- Turns a ten-turn potentiometer that tells a safety monitor where an injector's ram stands.
- The ram's screw has a 5 mm lead and makes 26.4 turns from stop to stop, at up to 384 rpm.
- Datum: front face of the plate that holds the potentiometer.
- Potentiometer shaft: 6.35 mm, plain, ending 16 mm ahead of the plate. Its nut and threaded bush fill the first 5.5 mm.
- Driving pinion on the screw: brass, module 1, 20 teeth, 20 degrees, toothed from 12 to 16 mm, 40 mm from the potentiometer's axis.
- A clip on the screw turns from 18.2 mm on.
- Load: the potentiometer's friction only. The zero is set by turning the wheel on its shaft.
- Grease nearby; 150 a year.

Ten turns must cover 26.4, so the reduction has to exceed 2.64. Sixty teeth give 3:1 and use 8.8 turns, and 20 + 60 teeth of module 1 fit the 40 mm centres.

With hardly any load, acetal does: it is light and runs well on brass. It is turned and hobbed, since a mould for 150 a year wouldn't pay. The teeth are cut 0.08 mm thin for free running. On a pitch circle 188.5 mm round that is worth 0.006 mm of ram travel.

The toothed rim is 4 mm wide, like the pinion's. The hub brings the length to 10 mm, which ends 0.5 mm short of the potentiometer's bush. The shaft is plain and the zero has to be set, so an M3 set screw clamps it. The hub is 19 mm across to give that screw 6.3 mm of thread in soft plastic.

The model, in build123d:

```python
"""Sensor wheel. z = 0 is its toothed face, 16 mm ahead of the potentiometer's plate; z runs back towards the plate."""

import math
from build123d import *

UP = (0, 0, 1)
RIGHT = (1, 0, 0)
STANDING = (Align.CENTER, Align.CENTER, Align.MIN)
LEAD_IN = 0.5


def polar(r, angle):
    return (r * math.cos(math.radians(angle)), r * math.sin(math.radians(angle)))


BACKLASH = 0.08
POT_MODULE = 1
POT_TEETH = 60
POT_FACE = 4
POT_GEAR_L = 10
POT_WHEEL_HUB_D = 19
POT_SHAFT = 6.35


def pointing(points, way):
    return [Location(Plane(p, z_dir=way)) for p in points]


def drill(points, way, d, depth):
    with Locations(*pointing(points, way)):
        Cylinder(d / 2, depth, align=STANDING, mode=Mode.SUBTRACT)


def near(sketch, *points):
    return [sketch.vertices().sort_by_distance((*p, 0))[0] for p in points]


def half_section(*points):
    """Half the section of a turned piece from (diameter, z) corners; a third size chamfers the corner, or rounds it if negative."""
    with BuildSketch(Plane.XZ) as section:
        with BuildLine():
            Polyline(*[(d / 2, z) for d, z, *_ in points], close=True)
        make_face()
        for d, z, size in (p for p in points if len(p) == 3):
            (chamfer if size > 0 else fillet)(near(section, (d / 2, z)), abs(size))
    return section.sketch


def tip_d(module, teeth):
    return module * (teeth + 2)


def tooth_gap(module, teeth):
    """The gap between two involute teeth of 20 degrees, centred on +x."""
    pitch, involute = module * teeth / 2, lambda a: math.tan(a) - a
    base, root, tip = pitch * math.cos(math.radians(20)), pitch - 1.25 * module, pitch + module
    half = lambda r: math.degrees((math.pi * module / 2 + BACKLASH) / (2 * pitch) - involute(math.radians(20)) + involute(math.acos(min(base / r, 1))))
    start = max(base, root)
    radii = [start + (tip + 0.1 - start) * f for f in (0, 0.35, 1)]
    with BuildSketch() as gap:
        with BuildLine():
            flanks = [ThreePointArc(*[polar(r, side * half(r)) for r in radii]) for side in (1, -1)]
            floor = ThreePointArc(*[polar(root, side * half(start)) for side in (1, 0, -1)])
            ThreePointArc(flanks[0] @ 1, (tip + 1, 0), flanks[1] @ 1)
            if base > root:
                Line(flanks[0] @ 0, floor @ 0)
                Line(flanks[1] @ 0, floor @ 1)
        make_face()
    return gap.sketch


def cut_teeth(module, teeth, z0, z1):
    """One tooth is centred on +x."""
    gap = extrude(Pos(0, 0, z0) * tooth_gap(module, teeth), amount=z1 - z0, dir=UP, mode=Mode.PRIVATE)
    with PolarLocations(0, teeth, 180 / teeth):
        add(gap, mode=Mode.SUBTRACT)


def wheel_section(module, teeth, d, face, hub, length, *collar):
    tip = tip_d(module, teeth)
    return half_section((d, 0, 0.3), (tip, 0, 0.3), (tip, face, 0.3), (hub, face), *(collar or [(hub, length, LEAD_IN)]), (d, length, 0.3))


POT_SET_Z = (POT_FACE + POT_GEAR_L) / 2


def pot_wheel_section():
    return wheel_section(POT_MODULE, POT_TEETH, POT_SHAFT, POT_FACE, POT_WHEEL_HUB_D, POT_GEAR_L)


with BuildPart() as wheel:
    revolve(pot_wheel_section(), Axis.Z)
    cut_teeth(POT_MODULE, POT_TEETH, 0, POT_FACE)
    drill([(0, 0, POT_SET_Z)], RIGHT, 3, POT_WHEEL_HUB_D)

result = wheel.part
```
